- Frames a two-digit display in the black steel front of a rack power unit, and hides the gap around it.
- Datum: centre of the display.
- Display face: 20.2 × 16 mm, 0.2 mm behind the front surface, in an opening of 21 × 16.8 mm. The lit digits take about 17 × 11 mm and must stay uncovered.
- Flat surface around it: from 19.5 mm below the datum to 21.7 mm above; at the sides nothing is in the way for 40 mm.
- Leave a band of at least 7 mm on every side of the display's window for printing.
- Indoor use; wiped now and then, and brushed by hands and cables.
- 10,000 a year.

A thin self-adhesive film is enough, since nothing loads it. I choose 0.25 mm polycarbonate, which stands wiping and cuts cleanly on a steel-rule die.

The window is cut right through, 19.5 × 14.8 mm. That is smaller than the display's face by 0.35 mm at each side and 0.6 mm at top and bottom, so the film covers the gap while the digits stay clear. The display's own dark face closes the window.

Outside, the film is 36 × 37 mm. This leaves bands of 8 mm at the sides and over 10 mm above and below. It sits 0.75 mm low on the display, and its lower edge still stays 0.3 mm above the start of the front's bend, where a film would lift. All corners have a 0.5 mm radius.

The part in CadQuery (millimetres):

```python
"""Meter overlay."""

import cadquery as cq

HEIGHT = 43.5
MID = HEIGHT / 2
FILM = 0.25
WINDOW_W = 19.5
WINDOW_H = 14.8
METER_FILM_W, METER_FILM_H, METER_FILM_Z = 36, 37, 21
FILM_R = 0.5

overlay = (
    cq.Workplane("XY")
    .center(0, METER_FILM_Z - MID)
    .rect(METER_FILM_W, METER_FILM_H)
    .extrude(FILM)
    .edges("|Z")
    .fillet(FILM_R)
)
window = (
    cq.Workplane("XY")
    .rect(WINDOW_W, WINDOW_H)
    .extrude(FILM)
    .edges("|Z")
    .fillet(FILM_R)
)
overlay = overlay.cut(window)  # cut out, and closed by the display's own dark face

result = overlay
```
